Tread for the foot of a walking and dancing robot that works indoors on smooth stage floors.

- It is bonded under a flat metal plate of 112 × 242 mm, with corner radii of 52 mm at the toe and 34 mm at the heel, and must support the plate right to its edge. The plate's middle lies 42 mm in front of the ankle's centre.
- Ten screws in the plate must stay reachable from below with the sole in place. From the ankle's centre, in mm sideways and back: (±29, −96), (±25, −138), (±38, −68), (±41, −4), (±14, 60). Their heads lie inside the plate.
- Load: 55 kg on one foot, three times that on landing.
- It must grip, and soften each step.
- Thickness: at most 12 mm.
- It wears out, so it should be cheap to replace. 800 a year, plus spares.

Flat, soft and worn out regularly: that calls for sheet material. I cut the sole from a bonded sheet: a tread of solid natural rubber, which grips smooth floors and springs back, under a layer of closed-cell rubber, which softens the step. A steel-rule die cuts outline and holes in one stroke and costs far less than a mould.

The outline follows the plate exactly, so no edge of metal overhangs and the full width helps balance. With all the weight on one foot the pressure is only 540 N over about 24,300 mm², or 0.02 MPa, and 0.07 on landing. Solid rubber therefore hardly sinks, and alone would keep the foot level.

At 10 mm there is enough depth for both layers. Solid rubber alone wouldn't soften a step: even a soft grade, with a modulus of 2 MPa, would give 0.07 / 2 × 10 = 0.35 mm at most on landing, and less because so wide a sheet can hardly spread. So the upper 6 mm are closed-cell rubber that yields by a quarter at 0.07 MPa, bonded to a 4 mm tread of the solid rubber. That leaves 4 mm to wear down and gives 1.5 mm on landing and about 0.5 mm in standing, and the same die cuts the bonded sheet. The foot stays less level than on solid rubber: with the weight 10 mm to one side of the sole's middle it leans by about 0.3°, which the ankle must take up. The model below shows the bonded sheet as one solid. Ten holes of 12 mm let a screwdriver through to the plate's screws, so the covers above come off without peeling the sole.

The part in CadQuery (millimetres):

```python
"""Sole."""

import cadquery as cq

BOTH = (1, -1)
SOLE, SOLE_Y, SOLE_R, SOLE_T = (112, 242), -42, (52, 34), 10
SOLE_HOLE = 12
SHOE_SCREWS = {"Toe cap": ((29, -96), (25, -138)), "Instep cover": ((38, -68), (41, -4)), "Heel cap": ((14, 60),)}


def pairs(points):
    """Each point with its mirror image across x = 0."""
    return [(s * x, v) for x, v in points for s in BOTH]


# bonded sheet: 4 of solid rubber on the floor, 6 of closed-cell rubber above it
sole = (
    cq.Workplane("XY")
    .center(0, SOLE_Y)
    .rect(*SOLE)
    .extrude(SOLE_T)
    .edges("|Z and >Y")
    .fillet(SOLE_R[1])
    .edges("|Z and <Y")
    .fillet(SOLE_R[0])
)

# a driver reaches the screws of the shoe
sole = (
    sole.faces(">Z")
    .workplane(origin=(0, 0, SOLE_T))
    .pushPoints([p for places in SHOE_SCREWS.values() for p in pairs(places)])
    .hole(SOLE_HOLE)
)

result = sole
```
